Along the lower edge of a robot vacuum's bumper runs a strip that keeps the bumper on the chassis, centres it, ends its stroke and meets 20 mm door sills. Heights are from the floor and positions from the robot's centre: the bumper shell has a radius of 176, flattened at the sides to x = ±166 at its ends (y = 7), and ends at 17.5, save at the nose, where its edge follows the top of the strip's ramp up to 24.5; it has screw bosses at radius 169, 31, 52, 74 and 84° from the x axis on both sides (ends at 23), and at (±163.6, 15) (ends at 17.5); the chassis has an edge of radius 161, its underside at 18 and 7 mm pegs at (±72, 133) that reach down to 15.5, and a cover lies below, its top at 15.2, its edge at radius 158 and the underside of that edge at 13.7. Beside the strip, the windows of two floor sensors, 8 mm wide and 26 mm long at (±156, 36), reach down to 16.5, and the wheel housings, which end at x = ±149.3, down to 16. Springs push the bumper forward, it must yield 4 mm back and 3 mm sideways, and a 3.6 kg robot hits furniture at 0.3 m/s; plan for 300,000 strips a year.

One PC-ABS moulding, 2 mm thick (1.6 mm square to the ramp's face), does all four jobs, because it is the part of the bumper that reaches under the chassis.

**Sills.** Its underside rises at 35° from 15.5 to about 22 mm at the nose, so a 20 mm edge meets a ramp and not a wall. A lip 2 mm deep then hands the sill on to the cover.

**Centring.** Each peg stands in a V-shaped window with 45° flanks. The springs press the V onto the peg; a hit from the side slides it back along one flank.

**End of stroke.** A rib at radius 165 meets the chassis' edge after 4 mm. The blow holds 0.5 × 3.6 × 0.3² = 0.16 J, and the rib, 127 mm long, touches first in the middle and bears on more of its length as it flexes; this is to be tested. The rib spans only 68–112°, because a side hit also moves the bumper back: ends at 55° and 125° would meet the edge after 2.87 mm of the 3 mm that the bumper must yield, and these meet it after 3.08 mm.

**Holding.** A tongue at each end slides between chassis and cover. Ten screws hold the strip, and the front eight sit in cups behind the ramp.

The part in build123d (millimetres):

```python
"""Bumper strip."""

from math import acos, atan2, cos, degrees, dist, radians, sin, sqrt, tan
from build123d import *

WALL, THICK, DRAFT = 2, 3, 0.6  # walls of covers, walls that carry
CLEAR = {2.2: 2.5, 2.9: 3.3}
SIDES = (1, -1)  # right, left
BUMPER_R = 176
BUMPER_Z = 17.5
BUMPER_TRAVEL = 4
BUMPER_END, BUMPER_FLAT_Y = (166, 7), 44
NOSE_Z, NOSE_SLOPE, NOSE_SHIFT = 22.5, 35, 12  # the ramp under the nose meets a 20 mm sill; its centre lies behind the robot's, so it runs out at the sides
FLOOR_Z = 18
FLOOR_FRONT_R = 161
FLOOR_TOP = FLOOR_Z + THICK
STRIP_ANGLES, STRIP_SCREW_R, STRIP_END_SCREW, STRIP_R, STRIP_SEAT = (31, 52, 74, 84), 169, (163.6, 15), 156, 21
BUMPER_PEGS, BUMPER_PEG_D, BUMPER_SWAY = [(s * 72, 133) for s in SIDES], 7, 3
CLIFF = (26, 8)
SIDE_CLIFF = (156, 36)
HOUSING_X = (105, 149.3)


def polar(r, angle, centre=(0, 0)):
    return (centre[0] + r * cos(radians(angle)), centre[1] + r * sin(radians(angle)))


def rect(x0, x1, y0, y1, r=0):
    with BuildSketch() as s:
        with Locations(((x0 + x1) / 2, (y0 + y1) / 2)):
            RectangleRounded(abs(x1 - x0), abs(y1 - y0), r) if r else Rectangle(abs(x1 - x0), abs(y1 - y0))
    return s.sketch


def disc(d, *places):
    with BuildSketch() as s:
        with Locations(*(places or [(0, 0)])):
            Circle(d / 2)
    return s.sketch


def poly(*points):
    area = sum(p[0] * q[1] - q[0] * p[1] for p, q in zip(points, points[1:] + points[:1]))
    with BuildSketch() as s:
        Polygon(*(points if area > 0 else points[::-1]), align=None)
    return s.sketch


def hull(*circles):
    """A taut outline round circles (x, y, r), given anticlockwise."""
    pairs = list(zip(circles, circles[1:] + circles[:1]))
    out = [degrees(atan2(b[1] - a[1], b[0] - a[0]) - acos((a[2] - b[2]) / dist(a[:2], b[:2]))) for a, b in pairs]
    with BuildSketch() as s:
        with BuildLine():
            for k, (a, b) in enumerate(pairs):
                ThreePointArc(*(polar(a[2], out[k - 1] + f * ((out[k] - out[k - 1]) % 360), a) for f in (0, 0.5, 1)))
                Line(polar(a[2], out[k], a), polar(b[2], out[k], b))
        make_face()
    return s.sketch


def bar(p, q, w):
    return hull((*p, w / 2), (*q, w / 2))


def sector(r0, r1, a0, a1):
    with BuildSketch() as s:
        with BuildLine():
            for r in (r0, r1):
                ThreePointArc(polar(r, a0), polar(r, (a0 + a1) / 2), polar(r, a1))
            for a in (a0, a1):
                Line(polar(r0, a), polar(r1, a))
        make_face()
    return s.sketch


def both(sketch):
    """A sketch and its image on the left side."""
    return sketch + sketch.mirror(Plane.YZ)


def prism(sketch, z0, z1, lean=None, on=Plane.XY):
    """The sketch extruded from z0 to z1. Deeper than 3 it narrows toward z1 by the draft, unless lean says otherwise."""
    lean = DRAFT * (abs(z1 - z0) > 3.01) if lean is None else lean
    solids = []
    for face in sketch.faces():
        solid = Solid.extrude(face.moved(Pos(0, 0, z0)), (0, 0, z1 - z0))
        if lean:
            solid = solid.draft([f for f in solid.faces() if abs(f.normal_at().Z) < 0.01], Plane((0, 0, z0), z_dir=(0, 0, z1 - z0)), lean)
        solids.append(solid.transform_shape(on.reverse_transform))
    return Part(solids)


def lathe(*profile, at=(0, 0)):
    """A profile (r, z) revolved about the upright axis through at."""
    with BuildPart() as p:
        revolve(Plane.XZ * poly(*profile), Axis.Z)
    return p.part.rotate(Axis.Z, 77).translate((*at, 0))


def pad(*args, **words):
    add(prism(*args, **words))


def pocket(*args, **words):
    add(prism(*args, **words), mode=Mode.SUBTRACT)


def hole(d, places, z0, z1, lead=0.0, on=Plane.XY):
    """Straight holes from z0 to z1, with a lead-in chamfer at z0."""
    way = 1 if z1 > z0 else -1
    mouth = [(d / 2 + lead, z0), (d / 2, z0 + way * lead)] if lead else [(d / 2, z0)]
    add([on.location * lathe((0, z0), *mouth, (d / 2, z1), (0, z1), at=p) for p in places], mode=Mode.SUBTRACT)


STRIP_SCREWS = [(s * x, y) for s in SIDES for x, y in (polar(STRIP_SCREW_R, a) for a in STRIP_ANGLES)]
STRIP_ENDS = [(s * STRIP_END_SCREW[0], STRIP_END_SCREW[1]) for s in SIDES]


def bumper_outline(inset=0.0):
    """A circle whose sides are flattened toward the bumper's ends."""
    r = BUMPER_R - inset
    corner = (sqrt(BUMPER_R**2 - BUMPER_FLAT_Y**2), BUMPER_FLAT_Y)
    slope = (corner[0] - BUMPER_END[0]) / (corner[1] - BUMPER_END[1])
    side = [(BUMPER_END[0] - inset + slope * (y - BUMPER_END[1]), y) for y in (-10, 190)]
    with BuildSketch() as s:
        add(disc(2 * r) & poly(*side, *((-x, y) for x, y in side[::-1])))
        fillet([v for v in s.vertices() if v.Y > 20 and abs(v.X) > 100], 60 - inset)
    return s.sketch


def nose_ramp(lift=0.0):
    """All that lies under the strip, or under a surface so far above its underside."""
    low, tip, slope = BUMPER_Z - WALL + lift, BUMPER_R + NOSE_SHIFT, tan(radians(NOSE_SLOPE))
    knee = tip - (NOSE_Z - BUMPER_Z + WALL) / slope
    return Pos(0, -NOSE_SHIFT) * Rot(0, 0, 180) * lathe((0, 0), (tip + 4, 0), (tip + 4, NOSE_Z + lift + 4 * slope), (knee, low), (0, low))


low, stop_r, side = BUMPER_Z - WALL, FLOOR_FRONT_R + BUMPER_TRAVEL, SIDE_CLIFF[0] + CLIFF[1] / 2 + BUMPER_SWAY + 0.2
with BuildPart() as p:
    # the front, and a tongue at each end, slide between the chassis and the bottom cover
    outline = bumper_outline(0.4) & rect(-200, 200, BUMPER_END[1], 200)
    tongues = both(rect(HOUSING_X[1] + BUMPER_SWAY + 1.2, 170, BUMPER_END[1] - 1, STRIP_END_SCREW[1] + 3.8, 2))
    ears = Sketch([bar((x, y + 2), (x, y + 12), BUMPER_PEG_D + 2 * BUMPER_SWAY + 6).face() for x, y in BUMPER_PEGS])
    inner = ((disc(2 * 167.7) + both(sector(160, 170.3, 5, 28.5))) & rect(-side, side, -10, 200)) - sector(STRIP_R, 180, 49, 131) - disc(8.4, *STRIP_SCREWS) - tongues - ears
    add((prism(outline - inner, low, NOSE_Z + 4) & nose_ramp(WALL)) - nose_ramp())
    # the rib that ends the stroke on the chassis' edge, short enough to clear it in a side hit; the lip that hands a sill on to the bottom cover
    pad(sector(stop_r, stop_r + 1.8, 68, 112), BUMPER_Z - 0.3, FLOOR_TOP)
    add(Rot(0, 0, 180) * lathe((stop_r - 2.4, low), (stop_r - 2.2, low - 2), (stop_r - 1.6, low - 2), (stop_r + 0.9, low)) & prism(sector(150, 170, 55, 125), low, low - 3.1))
    # cups that sink the screws' heads behind the ramp
    add(prism(disc(7.4, *STRIP_SCREWS), low + 0.5, STRIP_SEAT + WALL) - nose_ramp(1))
    pocket(disc(4.9, *STRIP_SCREWS), low, STRIP_SEAT)
    hole(CLEAR[2.2], STRIP_SCREWS, STRIP_SEAT, STRIP_SEAT + WALL)
    hole(CLEAR[2.2], STRIP_ENDS, low, BUMPER_Z)
    # the springs push the V of these windows onto the chassis' pegs, which centres the bumper; a hit from the side slides it back along one flank
    r, a, b = BUMPER_PEG_D / 2, BUMPER_SWAY, BUMPER_TRAVEL + 0.5
    pocket(Sketch([hull((x, y, r), (x + a, y + a, r), (x + a, y + b, r), (x - a, y + b, r), (x - a, y + a, r)).face() for x, y in BUMPER_PEGS]), low, BUMPER_Z)

result = p.part
```
